The rollers and idlers of a dozer's tracks turn on fixed shafts in an oil bath. Each hub needs a plain bearing at both ends, and this is that bearing.

Distances are from the hub's middle:

- Hub bore 60 mm, ground, ending at 98 mm in a recess 90 mm across.
- Shaft 49.92 mm, ground and hardened. A fixed collar face stands at 119 mm.
- A seal ring of 70 mm bore fills the recess round the bearing.
- Oil enters from the shaft through a 4.5 mm hole at 28 mm, which must stay open.
- Worst radial load 78.5 kN per bearing, at an idler in hard reverse. Side thrust 8 kN against the collar.
- Slow turning, with shocks; sealed from mud.

180 a year.

High load at low speed in oil suits phosphor bronze on a hardened shaft. The bush is turned complete from cast tube.

It is pressed in: 60.08 mm outside in the 60 mm seat. Within the seat the bore closes by about the same 0.08 mm, so it is turned to 50.08 mm and ends near 50.00, with 0.08 mm of running clearance.

The sleeve goes 60 mm into the hub, to 38 mm from the middle, and leaves the oil hole open. A flange 20.75 mm thick carries the bore on out to 118.75 mm. Nothing squeezes the flange, so its bore stays near 50.08 mm, with 0.16 mm of clearance, and is not counted on for the radial load. The sleeve's 59.5 mm of bore bears: 78.5 kN / (50 × 59.5 mm²) = 26 MPa, still within the 30 MPa or so usual for cast bronze at low speed.

The flange also takes the side thrust on its end face, at about 5 MPa for 8 kN, with 0.25 mm of play to the collar. It is 68 mm across, to pass inside the seal ring. Chamfers lead it into the hub and the shaft into it.

The model, in CadQuery:

```python
"""Roller bush. Its flange takes the side thrust. z = 0 is the end of the hub's bore, 98 mm from the hub's middle; z points outward."""

import cadquery as cq

BUSH_GRIP = 0.08  # a bronze bush is so much larger than its ground or bored seat; its bore closes by as much, and is turned that much wider

HUB_HALF = 107
JOURNAL = 50
BUSH_SEAT = 60
SEAL_DEEP = 9
COLLAR_IN = 110
SHOULDER = COLLAR_IN + SEAL_DEEP

bore, seat, flange = (JOURNAL + BUSH_GRIP) / 2, (BUSH_SEAT + BUSH_GRIP) / 2, SHOULDER - 0.25 - HUB_HALF + SEAL_DEEP
bush = (
    cq.Workplane("XZ")
    .polyline([(bore + 0.5, -60), (seat - 1, -60), (seat, -58), (seat, 0), (34, 0), (34, flange), (bore + 1, flange), (bore, flange - 1), (bore, -59.5)])
    .close()
    .revolve(360, (0, 0), (0, 1))
)

result = bush
```
